- Holds a spur pinion on the end of a servo motor's shaft, in the grease-filled gear room of a robot's base drive.
- The pinion's end face is flat, with a 35 mm bore and a tooth root circle of 53.7 mm. Its keyway reaches 20.9 mm from the axis, and the key must not work its way out.
- The shaft ends 1 mm inside that face and has an M8 thread on its axis.
- From the pinion's face to the reducer's cover under the screw there are 20 mm, for this piece and an 8 mm screw head.
- The teeth give no thrust. A clamping force of 2 kN is enough for weight and shocks; the screw is locked with adhesive.
- 120 a year.

A plain disc does this: 44 mm across, 4 thick, with a 9 mm hole for the M8 screw. It is turned from C45 bar.

At 44 mm it reaches 22 mm from the axis, so it covers the keyway and traps the key, yet stays inside the tooth roots. It bears on the pinion and not on the shaft, which ends 1 mm inside the pinion's face.

It therefore bends like a small bridge between screw head and pinion. Across a diameter, 2000 × (19.7 - 5.5) / π = 9000 N mm acts on a section of (44 - 9) × 4² / 6 = 93 mm³, or about 97 MPa, which C45 bears easily. The screw must not be pulled to its full preload, or the disc would dish onto the shaft.

With the head, the stack is 12 mm high and clears the reducer's cover by 8.

CAD program (build123d, mm):

```python
"""Pinion washer."""

import math
from typing import NamedTuple
from build123d import *

STOCK = 3  # on cast faces that are machined
LEAD_IN = 1.0
EDGE_BREAK = 0.4  # of cut edges that a hand meets
CLEARANCE = {3: 3.4, 4: 4.5, 5: 5.5, 6: 6.6, 8: 9, 10: 11, 12: 13.5, 16: 17.5, 20: 22}
UP = (0, 0, 1)


def level(z):
    return Plane.XY.offset(z)


def outline(points):
    """A closed wire through (u, v); a third number rounds that corner."""
    corners, edges = [], []
    for before, here, after in zip([points[-1], *points], points, [*points[1:], points[0]]):
        p = Vector(*here[:2])
        if len(here) < 3 or not here[2]:
            corners.append((p, None, p))
            continue
        a, b = (Vector(*before[:2]) - p).normalized(), (Vector(*after[:2]) - p).normalized()
        half = math.acos(a.dot(b)) / 2
        run, rise = here[2] / math.tan(half), here[2] / math.sin(half) - here[2]
        corners.append((p + a * run, p + (a + b).normalized() * rise, p + b * run))
    for (start, crown, end), following in zip(corners, [*corners[1:], corners[0]]):
        if crown is not None:
            edges.append(Edge.make_three_point_arc(start, crown, end))
        if (following[0] - end).length > 1e-6:
            edges.append(Edge.make_line(end, following[0]))
    return Wire(edges)


def sketch(points, plane=Plane.XY):
    return Face(outline(points)).moved(plane.location)


def oblong(u0, v0, u1, v1, radius=0):
    return [(u0, v0, radius), (u1, v0, radius), (u1, v1, radius), (u0, v1, radius)]


def prism(points, plane, length, edge=0, draft=0):
    """The outline drawn out along its plane's normal (against it, if length is negative), the far edge rounded."""
    way = plane.z_dir * math.copysign(1, length)
    face = sketch(points, plane)
    with BuildPart() as part:
        extrude(face if face.normal_at().dot(way) > 0 else -face, amount=abs(length), taper=draft)
        if edge:
            fillet(part.faces().sort_by(Axis((0, 0, 0), way))[-1].edges(), edge)
    return part.part


def spun(profile, at=(0, 0, 0), axis=UP):
    """The profile (radius, height) turned about an axis."""
    with BuildPart() as part:
        revolve(sketch(profile, Plane.XZ), Axis.Z)
    return part.part.moved(Plane(at, z_dir=axis).location)


def cut(*shapes):
    add(list(shapes), mode=Mode.SUBTRACT)


class Pad(NamedTuple):
    """A level milled face: two corners in X and Y, which the cutter overruns by 2, and its height."""

    name: str
    corners: tuple
    z: float
    up: tuple
    depth: float = STOCK + 1


class Rim(NamedTuple):
    """A round edge that the chamfer mill breaks: of a boss (side 1) or of a hole's mouth (side -1). The tool's tip runs beside the edge, by overrun."""

    name: str
    at: tuple
    up: tuple
    d: float
    side: int = 1
    overrun: float = 2 * EDGE_BREAK

    @property
    def tip(self):
        """Its radius and height."""
        return self.d / 2 + self.side * self.overrun, -EDGE_BREAK - self.overrun


def hole_tools(kinds):
    tools = []
    for holes in kinds:
        r, core = holes.d / 2, holes.drill / 2
        mouth = [(holes.sink / 2, -1), (holes.sink / 2, 0), (r, holes.sink / 2 - r)] if holes.sink else [(r, -1)]
        step = [(core, holes.depth), (core, holes.drilled)] if holes.drilled > holes.depth else []
        end = [(0, holes.depth)] if holes.through else [(0, holes.drilled + 0.6 * core)]
        tool = spun([(0, -1), *mouth, (r, holes.depth), *step, *end])
        tools += [tool.moved(Plane(at, z_dir=holes.along).location) for at in holes.mouths]
    return tools


def seat_tools(seats):
    tools = []
    for seat in seats:
        if isinstance(seat, Pad):
            (x0, x1), (y0, y1) = sorted(seat.corners[::2]), sorted(seat.corners[1::2])
            tools.append(prism(oblong(x0 - 2, y0 - 2, x1 + 2, y1 + 2, 10), level(seat.z), seat.up[2] * seat.depth))
            continue
        if isinstance(seat, Rim):
            (r, z), flank = seat.tip, STOCK + 1
            tools.append(spun([(r, z), (r + flank, z + flank), (r - flank, z + flank)], seat.at, seat.up))
            continue
        r, top = seat.d / 2, seat.depth
        mouth = [(r, top - LEAD_IN), (r + LEAD_IN + 0.5, top + 0.5)] if seat.kind == "fit" else [(r, top + 0.5)]
        tools.append(spun([(0, 0), (r, 0), *mouth, (0, top + 0.5)], seat.at, seat.up))
    return tools


def drill(*kinds):
    cut(*hole_tools(kinds))


def machine(*seats):
    cut(*seat_tools(seats))


class Turned(NamedTuple):
    """Steps of (diameter, length) from z = start upward, outside and inside; an inside diameter of 0 is solid."""

    outside: list
    inside: list = []
    start: float = 0
    chamfer: float = 0.5
    end_stock: float = 0  # that is ground off each end, with so much of its chamfers
    root: tuple = (0, 0)  # a step of the outside, and the fillet at the shoulder on which it stands

    @property
    def end(self):
        return self.start + sum(length for d, length in self.outside)

    def line(self, inner=False):
        """The outside or inside as (radius, z), with every standing corner chamfered; a third number is a fillet."""
        steps = (self.inside or [(0, self.end - self.start)]) if inner else self.outside
        way, z, points = 1 if inner else -1, self.start, []
        for k, (d, length) in enumerate(steps):
            r, c = d / 2, self.chamfer
            stands = [c and r and (not 0 <= j < len(steps) or way * (steps[j][0] - d) > 4 * c) for j in (k - 1, k + 1)]
            low, high = c + self.end_stock * (k == 0), c + self.end_stock * (k == len(steps) - 1)
            foot = (r, z, self.root[1]) if self.root[1] and k == self.root[0] and not inner else (r, z)
            points += [(r + way * low, z), (r, z + low)] if stands[0] else [foot]
            z += length
            points += [(r, z - high), (r + way * high, z)] if stands[1] else [(r, z)]
        return points

    def section(self):
        return sketch([*self.line(), *self.line(inner=True)[::-1]], Plane.XZ)


PINION_WASHER = Turned([(44, 4)], [(CLEARANCE[8], 4)], chamfer=0)
shape = PINION_WASHER
holes = ()
seats = ()

with BuildPart() as piece:
    revolve(shape.section(), Axis.Z)
    if seats:
        machine(*seats)
    if holes:
        drill(*holes)

result = piece.part
```
